After assembly, the gimbal of a test table is balanced about its horizontal axis by adding or leaving off small weights in steps of about 0.1 N m. They sit on the gimbal's flat sides, 122 mm above and below that axis, where each place has four M6 threads through the 8 mm wall, on a 36 mm circle whose first hole is 15 degrees below the horizontal. The side is 140 mm wide, and a fixed arm passes 21 mm away. The gimbal turns at up to 250 deg/s and tumbles, so nothing may work loose. Two are fitted per table, 60 a year, with more kept for odd payloads.

One step is 0.1 N m at 122 mm, or about 85 g. A steel plate of 60 × 44 × 4.76 mm weighs 95 g with its holes and gives 0.095 × 9.81 × 0.122 = 0.11 N m. Its two screws come and go with it and add 11 g, so the real step is 0.106 × 9.81 × 0.122 = 0.13 N m. That is about a quarter coarser than asked, so the plate as drawn is too heavy and must be cut to 60 × 34 mm. It then weighs 73 g, or 84 g with its screws, and the step is 0.084 × 9.81 × 0.122 = 0.10 N m.

Steel keeps it thin. With an M6 cap head on top it stands 10.8 mm off the gimbal and passes the arm with about 10 mm to spare. It is laser-cut from stock plate, holes included, since nothing on it needs a close fit, and blackened.

Two opposite holes of the four are enough to hold it, and two screws keep it from turning. A 14 mm screw reaches 9 mm in, through the full 8 mm of thread. Medium thread locker keeps it from working loose and still lets a hand key undo it. The corners are rounded by 5 mm for the hands that fit it.

The model, in CadQuery:

```python
"""Trim weight. The origin is the middle of the face that lies on the gimbal, 122 from its axis; X is level, Y up and Z away from the gimbal."""

import cadquery as cq

PLATE_R = 5
HEAVY_T = 4.76
TRIM = (60, 44)
TRIM_PCD = 36
TRIM_TURN = -15
CLEAR = {2.5: 2.9, 3: 3.4, 4: 4.5, 5: 5.5, 6: 6.6, 8: 9, 10: 11}

result = (
    cq.Workplane("XY")
    .rect(*TRIM)
    .extrude(HEAVY_T)
    .edges("|Z")
    .fillet(PLATE_R)
    # weight screws
    .faces(">Z")
    .workplane(origin=(0, 0, HEAVY_T))
    .polarArray(TRIM_PCD / 2, TRIM_TURN, 360, 2)
    .hole(CLEAR[6])
)
```
